Idler sprockets that guide a conveyor's chains stand off the side of a steel beam, and this piece fills the gap. The gap between the beam's face and the idler's inner bearing ring is 12 mm; the ring is 26 mm across and 18 mm long, and an M16 bolt runs through ring, spacer and beam. The chain pulls the idler sideways with up to 3.1 kN at the ring's middle. The bearing's outer ring turns, 40 mm across, with its face 3 mm back from the inner ring's. Yearly number: 48.

The bolt alone would bend: 3.1 kN at 21 mm from the beam is 65 N m, some 250 MPa in an M16 thread. Clamped against a broad, square spacer, the joint works as one thick stub as long as it stays closed.

I therefore turn it from S235 bar, with both ends faced, rather than stack washers. It is 28 mm across, 12 mm long, with a 16.5 mm hole. That covers the 26 mm ring fully. Inside the chamfers the end face is 27 mm across. Its modulus is about 1,660 mm³, so bending adds and removes 39 MPa at the edge. Over 359 mm² of face, 14 kN of bolt tension keeps it closed, which an M16 gives easily.

The turning outer ring stays 3 mm away from its face. Half a millimetre of chamfer at each end takes off the burr, and the piece is zinc plated.

The part in build123d (millimetres):

```python
"""Snub spacer."""

from collections import namedtuple
from build123d import *

WEB_U = 224
BED_T = 5
STRAND_U = 250
IDLER_BORE, IDLER_W, IDLER_RING_D = 16, 18, 26
COARSE = {3: 0.5, 4: 0.7, 5: 0.8, 6: 1, 8: 1.25, 10: 1.5, 12: 1.75, 14: 2, 16: 2, 20: 2.5}
CLEAR = {3: 3.4, 4: 4.5, 5: 5.5, 6: 6.6, 8: 9, 10: 11, 12: 13.5, 14: 15.5, 16: 16.5}
SUNK_D = 8.96
MOUTH = 1
ON = (Align.CENTER, Align.CENTER, Align.MIN)
PX = (1, 0, 0)
PY = (0, 1, 0)
PZ = (0, 0, 1)
NZ = (0, 0, -1)
Bore = namedtuple("Bore", "at along d depth kind", defaults=["drill"])  # kind: drill, blind, tap, blind tap, fine tap, ream or sink


def at(x, y, z, up=PZ, across=None):
    """A place whose z points along up, and its x along across."""
    return Plane((x, y, z), across or (PZ if up[0] and up[1] else PY if up[0] else PX), up).location


def tap_drill(d):
    return round(d - COARSE.get(d, 0), 1)


def pilot_depth(d, depth):
    return depth + 3 * COARSE[d]


def drill(bores):
    """Cuts a list of holes into the piece in hand."""
    for bore in bores:
        with Locations(at(*bore.at, bore.along)):
            Cylinder(bore.d / 2, bore.depth, align=ON, mode=Mode.SUBTRACT)
            if bore.kind == "sink":
                Cone(SUNK_D / 2, bore.d / 2, (SUNK_D - bore.d) / 2, align=ON, mode=Mode.SUBTRACT)
            if bore.kind in ("blind", "blind tap"):
                pilot, depth = (bore.d, bore.depth) if bore.kind == "blind" else (tap_drill(bore.d), pilot_depth(bore.d, bore.depth))
                Cylinder(pilot / 2, depth, align=ON, mode=Mode.SUBTRACT)
                with Locations((0, 0, depth)):
                    Cone(pilot / 2, 0, 0.3 * pilot, align=ON, mode=Mode.SUBTRACT)


Round = namedtuple("Round", "steps bore tapped lead ends", defaults=[0, 0, 0.5, 1])  # steps: (diameter, length) from z = 0 up; tapped: how deep, from the top, or from both if ends is 2
SNUB_SPACER = Round([(IDLER_RING_D + 2, STRAND_U - IDLER_W / 2 - WEB_U - BED_T)], CLEAR[IDLER_BORE])
shape = SNUB_SPACER

with BuildPart() as piece:
    z = 0
    for d, length in shape.steps:
        with Locations((0, 0, z)):
            Cylinder(d / 2, length, align=ON)
        z += length
    ends = piece.edges().filter_by(GeomType.CIRCLE).group_by(Axis.Z)
    chamfer(ends[0] + ends[-1], shape.lead)
    if shape.bore:
        kind = "blind tap" if 0 < shape.tapped < z else "drill"
        drill([Bore((0, 0, z), NZ, shape.bore, shape.tapped or z, kind), Bore((0, 0, 0), PZ, shape.bore, shape.tapped, kind)][:shape.ends])
    for mouth in [at(0, 0, z, NZ), at(0, 0, 0)][:2 if shape.bore > 25 else bool(shape.tapped) * shape.ends]:
        with Locations(mouth):
            Cone(shape.bore / 2 + MOUTH, shape.bore / 2, MOUTH, align=ON, mode=Mode.SUBTRACT)

result = piece.part
```
